Needed: the sliding lower half of a toy car's spring strut, 400,000 a year. Measure from the lower eye's centre, in mm.

- It turns on a fixed peg, 3.6 thick and 3.6 long, and rocks while the axle twists 10 degrees.
- It slides in an ABS tube whose mouth is 11.3 away at ride height, 1.8 farther when out and 5.9 nearer when in. The bore is 4.4 at the mouth and narrows by 0.6 degrees a side.
- A spring, 3.8 outside, bears on its end, 18.3 away, with up to 1.5 N.
- A steel pin, 1.5 x 6, with a knurled middle of 1.58, sits across it at 16.1, parallel to the peg. It stops the stroke and carries 23 N.
- Dust, and no oil.

Sliding dry in ABS calls for acetal, and the eye and pin hole both point one way. The mould can therefore part through the rod's axis and form them without any slide.

The rod is 4.15 mm thick near the eye and tapers to 3.91 at the tip. That follows the tube's own taper, so the play stays near 0.2 mm when the strut is pushed in. Full thickness starts 5.4 mm from the eye, just where the tube's mouth arrives at full stroke.

A 1.5 mm hole takes the pin, and only its knurl bites. The rod is 3.95 mm thick there, leaving 1.2 mm on each side; 23 N presses on the hole with 23 / (1.5 x 3.95) = 4 MPa. The neck below the rod is 3 x 2.6 mm and sees 3 MPa. The eye is 2.6 mm wide, and its bore flares by 13 degrees both ways so that it can rock on a straight peg.

The part in FreeCAD (millimetres):

```python
"""Strut rod."""

import math
import FreeCAD as App
import Part
from FreeCAD import Vector

PLAY = 0.2  # between two mouldings that run in each other
EYE_D = 7
EYE_W = 2.6
EYE_PEG_D = 3.6
EYE_FLARE = 13
ROD_D = 4.15
ROD_L = 18.3
ROD_PIN_D = 1.5
ROD_PIN_AT = 16.1
COIL_D = 3.8

Y = Vector(0, 1, 0)


def turned(points):
    """Revolves a profile of (r, z) about z."""
    corners = [Vector(r, 0, z) for r, z in points]
    profile = Part.Face(Part.makePolygon(corners + corners[:1]))
    return profile.revolve(Vector(0, 0, 0), Vector(0, 0, 1), 360)


def eye(part):
    """A strut's eye about y; its bore flares both ways so that it can rock."""
    part = part.fuse(Part.makeCylinder(EYE_D / 2, EYE_W, Vector(0, -EYE_W / 2, 0), Y)).removeSplitter()
    r = (EYE_PEG_D + PLAY - 0.04) / 2
    flared_r = r + EYE_W / 2 * math.tan(math.radians(EYE_FLARE))
    for way in (Y, -Y):
        part = part.cut(Part.makeCone(r, flared_r, EYE_W / 2, Vector(0, 0, 0), way))
    return part


def make_strut_rod():
    """The eye is at the origin, and the rod points to +z."""
    rod = turned([(0, 4.6), (1.3, 4.6), (ROD_D / 2, 5.4), (ROD_D / 2 - 0.12, ROD_L - 0.2), (COIL_D / 2 - 0.1, ROD_L), (0, ROD_L)])
    rod = rod.fuse(Part.makeBox(3, EYE_W, 4.6, Vector(-1.5, -EYE_W / 2, 1))).removeSplitter()
    rod = eye(rod)
    rod = rod.cut(Part.makeCylinder(ROD_PIN_D / 2, 6, Vector(0, -3, ROD_PIN_AT), Y))
    return rod.removeSplitter()


result = make_strut_rod()
Part.show(result)
```
